- In a radiotherapy collimator, joins a sliding jaw to its drive nut and carries a trimmer below it.
- Datum, jaw closed: field face x = 0, jaw's mid-height z = 0, middle y = 0; x points away from the beam.
- Jaw: back face x = 114, z = ±30, M6 threads at y = ±25, z = 0.
- Drive: M8 screw along x at z = 75. Its nut, 56 × 20 × 10, lies at x = 104 to 114 with M4 threads at y = ±20.
- Crossing jaws fill z = 45 to 105 as far as x = 102, and their trimmers z = −80 to −35 as far as x = 110.
- Trimmer: 10.5 kg, underside z = −136, M6 threads at x = 32, y = ±25.
- Below the trimmer, the beam needs everything nearer than x = 8.
- A fixed plate at x = 216 ends the travel against this part, after at least 90 mm.
- Screw force up to 1,200 N, in any attitude.
- 30 a year.

Nut, jaw and trimmer lie at three heights behind one plane, x = 114, so one L-shaped strip can join them: 80 × 6 mm S355, laser-cut, folded once with an 8 mm inside radius, and zinc-plated.

The upright stands on the jaw's back face, which keeps it 12 mm clear of the crossing jaws and 4 mm clear of their trimmers. An 11 mm hole passes the drive screw. The foot runs under the trimmer and stops at x = 12, outside the beam.

The drive sets the steel. 1,200 N at 75 mm above the jaw's screws makes 90 N m. Taking away the full width of both countersinks leaves 53 × 6²/6 = 319 mm³, hence 282 MPa. S235 would yield; S355 holds. The trimmer adds only about 19 MPa in the foot.

The outer face is also the travel stop, so the jaw and nut screws are countersunk flush. Six millimetres of thickness leaves 96 mm of travel.

The model, in CadQuery:

```python
"""X hanger, drawn in (x, height): y counts up from the floor, so that the jaw's mid-height, the brief's z = 0, is y = 1667 here; the strip's width runs along z."""

import cadquery as cq

SOURCE_R = 800
AXIS_Z = 1190  # height of the gantry's axis above the floor
SOURCE_Z = AXIS_Z + SOURCE_R

CLEAR = {4: 4.5, 6: 6.6}
SUNK_HEAD = {4: 8.96, 6: 13.44}  # ISO 10642 screws, heads flush

UPPER_Z, LOWER_Z = SOURCE_Z - 248, SOURCE_Z - 323  # the middles of the Y and the X jaws
JAW_LENGTH = 114
HANGER_T = 6
HANGER_HALF = 40
BEND_R = 8  # inside
TRIMMER_Z = SOURCE_Z - 459
HANGER_SCREWS_Y = (-25, 25)
TRIMMER_SCREWS = [(32, -25), (32, 25)]

top = UPPER_Z + 14
front = JAW_LENGTH + HANGER_T
underside = TRIMMER_Z - HANGER_T
bend_x, bend_y = JAW_LENGTH - BEND_R, TRIMMER_Z + BEND_R  # the bend's centre

# The bent strip
bracket = (
    cq.Workplane("XY", origin=(0, 0, -HANGER_HALF))
    .moveTo(front, top)
    .lineTo(front, bend_y)
    .tangentArcPoint((bend_x, underside), relative=False)
    .lineTo(12, underside)
    .lineTo(12, TRIMMER_Z)
    .lineTo(bend_x, TRIMMER_Z)
    .tangentArcPoint((JAW_LENGTH, bend_y), relative=False)
    .lineTo(JAW_LENGTH, top)
    .close()
    .extrude(2 * HANGER_HALF)
)

# Holes in the upright, sunk from the front
bracket = (
    bracket.copyWorkplane(cq.Workplane("YZ", origin=(front, 0, 0)))
    .pushPoints([(LOWER_Z, z) for z in HANGER_SCREWS_Y])
    .cskHole(CLEAR[6], SUNK_HEAD[6], 90)
    .pushPoints([(UPPER_Z, 0)])
    .hole(11)
    .pushPoints([(UPPER_Z, -20), (UPPER_Z, 20)])
    .cskHole(CLEAR[4], SUNK_HEAD[4], 90)
)

# Trimmer screws through the foot
bracket = (
    bracket.copyWorkplane(cq.Workplane("XZ", origin=(0, underside, 0)))
    .pushPoints(TRIMMER_SCREWS)
    .hole(CLEAR[6])
)

result = bracket
```
